Under the hub of a sander's head a dust shroud slides up and down on a spring. This part guides the shroud, covers the spring's upper end and ends the stroke. Heights run down from the hub plate's underside; positions from the head's axis.

- Hub plate: 66 × 76 mm with bulging sides and corners near 29.5 × 33. Two spigots, 7 mm across and 1.5 high, stand at 31 mm either side on the long axis, each with an M3 thread.
- Shroud: four 6 mm pegs on a 32 mm radius, at 45 degrees to the plate's axes. Their tips move from 3 mm below the underside to 3 mm above it.
- The shroud's top face starts 18 mm down and must stop at 12, against up to 100 N.
- The lowest 5 mm enter a well 1.2 mm outside the plate's outline.
- Coil spring, 49 mm outside, round the axis.
- Plaster dust; 20,000 a year.

Four guides, a cover and a stop in one piece suggest a moulding. Glass-filled nylon is stiff, and ABS or metal pegs slide in it without grease, which would hold plaster.

The block is a shallow cup, 12 mm deep, with 2.5 mm walls. Its outline stands 0.7 mm outside the hub plate at the rim, which leaves 0.5 mm to the well. The rim's lower edge and the ends of the guide tubes are the stop, so the load goes up through wall and tubes into the plate.

Each peg runs in a tube as deep as the cup. The bore is 6.4 mm at its mouth and widens slightly upward for draft. It is open at the top, because the pegs rise past the plate's underside. A 51 mm hole in the lid clears the spring.

Two recesses fit over the plate's spigots and locate the block, so the M3 screws in their 3.4 mm holes only hold it up. All holes lie along the mould's opening direction and need no slides.

The part in CadQuery (millimetres):

```python
"""Guide block. It guides the shroud's pegs and covers the spring; its rim stops the shroud.

z runs up the head's axis; the hub plate's underside lies at z = -30.
"""

import math
import cadquery as cq

WALL, DRAFT = 2.5, 1
HUB_X = 33
HUB_Y = 38
HUB_CORNER = (29.5, 33)
HUB_UNDER = -30
BLOCK_END, BLOCK_SCREW_Y, DOWEL_H, BLOCK_SCREW_Z = -42, 31, 1.5, -33.5  # the guide block under the hub's plate
GUIDE_R, GUIDE_D = 32, 6  # the shroud's four pegs
SPRING_D = 49


def tan(angle):
    return math.tan(math.radians(angle))


def drafted(plan, z0, z1, draft=DRAFT, inset=0):
    """The outline extruded from z0, narrowing toward z1."""
    wire = plan.moved(cq.Location((0, 0, z0)))
    return cq.Workplane(obj=wire).toPending().offset2D(-inset).extrude(z1 - z0, taper=draft)


def posts(d, spots, z0, z1, draft):
    """Round posts from z0 to z1, d across at z0."""
    height = abs(z1 - z0)
    cone = cq.Solid.makeCone(
        d / 2, d / 2 - height * tan(draft), height, cq.Vector(0, 0, z0), cq.Vector(0, 0, math.copysign(1, z1 - z0))
    )
    return cq.Workplane().pushPoints(spots).eachpoint(lambda loc: cone.moved(loc))


PEGS = [
    (GUIDE_R * math.cos(math.radians(45 + 90 * k)), GUIDE_R * math.sin(math.radians(45 + 90 * k))) for k in range(4)
]
HUB_SIDE = [(HUB_X, -10), (HUB_X, 10), HUB_CORNER, (9, HUB_Y), (-9, HUB_Y), (-HUB_CORNER[0], HUB_CORNER[1])]
BLOCK_SCREWS = [(0, s * BLOCK_SCREW_Y) for s in (1, -1)]

# the hub's outline: its four corners rounded by 8, the ends of its sides by 25
SIDE_ENDS = ">X or <X or >Y or <Y"
hub_plan = cq.Wire.makePolygon([cq.Vector(s * x, s * y, 0) for s in (1, -1) for x, y in HUB_SIDE], close=True)
hub_plan = hub_plan.fillet2D(8, cq.Workplane(obj=hub_plan).vertices(f"not ({SIDE_ENDS})").vals())
hub_plan = hub_plan.fillet2D(25, cq.Workplane(obj=hub_plan).vertices(SIDE_ENDS).vals())

lid = HUB_UNDER - WALL
screw_holes = (
    cq.Workplane(origin=(0, 0, HUB_UNDER)).pushPoints(BLOCK_SCREWS).circle(3.4 / 2).extrude(BLOCK_END - HUB_UNDER)
)

block = (
    drafted(hub_plan, BLOCK_END, HUB_UNDER, DRAFT, -0.7)
    .cut(drafted(hub_plan, BLOCK_END - 1, lid, DRAFT, WALL - 0.7))
    .union(posts(GUIDE_D + 4.6, PEGS, lid, BLOCK_END, DRAFT))
    .union(posts(8, BLOCK_SCREWS, lid, BLOCK_SCREW_Z, DRAFT))
    .cut(posts(GUIDE_D + 0.4, PEGS, BLOCK_END, HUB_UNDER, -0.6))
    .cut(posts(SPRING_D + 2, [(0, 0)], lid, HUB_UNDER, DRAFT))
    .cut(posts(7.3, BLOCK_SCREWS, HUB_UNDER, HUB_UNDER - DOWEL_H - 0.1, 4))
    .cut(screw_holes)
)

result = block
```
